- Shell of the box that houses an orchard robot's motor drives: back, floor and top. Two end walls, a low front panel and a lid, made apart, close it.
- Datum: middle of the back wall's lower edge; x along it, y up, z toward the lid.
- Stands on a flat deck, which has holes for M6 bolts at x = ±255, z = 40 and 140. Between them the deck is open, from x = -210 to 210 and z = 15 to 180. A frame flange begins 205 mm in front of the back wall's plane.
- End walls close it at x = ±300. The lid is screwed on along the top edge at x = ±96 and ±287, y = 387, with M5.
- Holds a row of rail-mounted units 379 mm long, up to 140 mm high and 150 mm deep, with terminals underneath.
- Also a 150 × 110 mm circuit board with holes 140 × 100 mm apart, and a brake resistor unit 35 mm high with feet 180 mm apart.
- Cables enter from behind: three M50 glands and one M40.
- Showers, dust, vibration. Three needed yearly.

The contents set the size. Side by side, the 379 mm row and the 150 mm board fit a 600 mm length with room for wires. At 195 mm deep, the shell clears both the deepest unit and the frame's flange.

Back, floor, top and two 22 mm front lips are one folded sheet of 1.5 mm DC01, so the only welded seams are at the ends and the front panel. It is powder coated after welding.

The rail's holes lie at a height of 300 mm in a 400 mm wall. The terminals then face down onto the glands, at 80 and 110 mm, and the wires drop straight to them. The brake unit stands on the floor, where its holes are. They lie over the deck's opening, which leaves room for screw heads under the floor.

The top lip has four 6.4 mm holes for press-in M5 nuts, because 1.5 mm sheet is too thin for a lasting thread. Four 6.6 mm holes in the floor take the bolts to the deck.

The model, in CadQuery:

```python
"""Drive cabinet."""

import cadquery as cq

BEND_R = {1.5: 2, 2: 2, 3: 4, 4: 5, 5: 8, 6: 9, 10: 12}  # inside radius by thickness
CLEAR = {2: 2.4, 3: 3.4, 4: 4.5, 5: 5.5, 6: 6.6, 8: 9, 10: 11, 12: 13.5, 14: 15, 16: 16.5}
CABINET = (600, 400, 195)
CABINET_T = 1.5
CABINET_LIP = 22
CLINCH_HOLE = 6.4
CABINET_FEET = [(x, z) for x in (-255, 255) for z in (40, 140)]
LID_X, LID_Y = (-287, -96, 96, 287), (133, 267, 387)
DIN_Y = 300
DRIVE_RAIL = (-78, 380)
BOARD_AT = (197, 290)
BOARD_HOLES = [(x, y) for x in (-70, 70) for y in (-50, 50)]
CHOPPER_AT = (-90, 135)
CHOPPER_FEET = [(-90, 0), (90, 0)]
GLANDS = {"Wide": (50, 62, 52, 35), "Large": (40, 53, 46, 27.5), "Medium": (32, 41, 35, 21), "Small": (25, 33, 30, 18)}  # thread, flats, height, bore
DRIVE_GLANDS = {"arm": ("Wide", -175, 80), "chassis": ("Wide", -10, 110), "drive link": ("Wide", 100, 80), "rear": ("Large", 190, 80)}


def plan(z=0):
    """Sketch plane of x and y, facing +z."""
    return cq.Workplane("XY", origin=(0, 0, z))


def front(y=0):
    """Sketch plane of x and z, facing -y."""
    return cq.Workplane("XZ", origin=(0, y, 0))


def discs(plane, diameter, depth, points):
    return plane.pushPoints(points).circle(diameter / 2).extrude(depth)


def shifted(points, dx=0, dy=0):
    return [(x + dx, y + dy) for x, y in points]


def gland_holes(body, entries, depth):
    for size, x, y in entries.values():
        body = body.cut(discs(plan(), GLANDS[size][0] + 0.4, depth, [(x, y)]))
    return body


def cabinet_shell(rail):
    length, high, deep = CABINET
    width = length - 2 * CABINET_T
    opening = plan(deep - CABINET_T).center(0, high / 2).rect(width + 2, high - 2 * CABINET_LIP).extrude(2 * CABINET_T)
    return (
        cq.Workplane("XY")
        .box(width, high, deep, centered=(True, False, False))
        .edges("|X")
        .fillet(BEND_R[CABINET_T] + CABINET_T)
        .faces("<X or >X")
        .shell(-CABINET_T)
        .cut(opening)
        .cut(discs(front(), CLEAR[6], -CABINET_T, CABINET_FEET))
        .cut(discs(plan(deep), CLINCH_HOLE, -CABINET_T, [(x, LID_Y[-1]) for x in LID_X]))
        .cut(discs(plan(), CLEAR[5], CABINET_T, shifted(rail_screws(rail[1]), rail[0], DIN_Y)))
    )


def rail_screws(length):
    return [(k * (length - 40) / 6, 0) for k in (-3, -1, 1, 3)]


part = cabinet_shell(DRIVE_RAIL)
part = gland_holes(part, DRIVE_GLANDS, CABINET_T)
part = part.cut(discs(plan(), CLEAR[3], CABINET_T, shifted(BOARD_HOLES, *BOARD_AT)))
part = part.cut(discs(front(), CLEAR[5], -CABINET_T, shifted(CHOPPER_FEET, *CHOPPER_AT)))

result = part
```
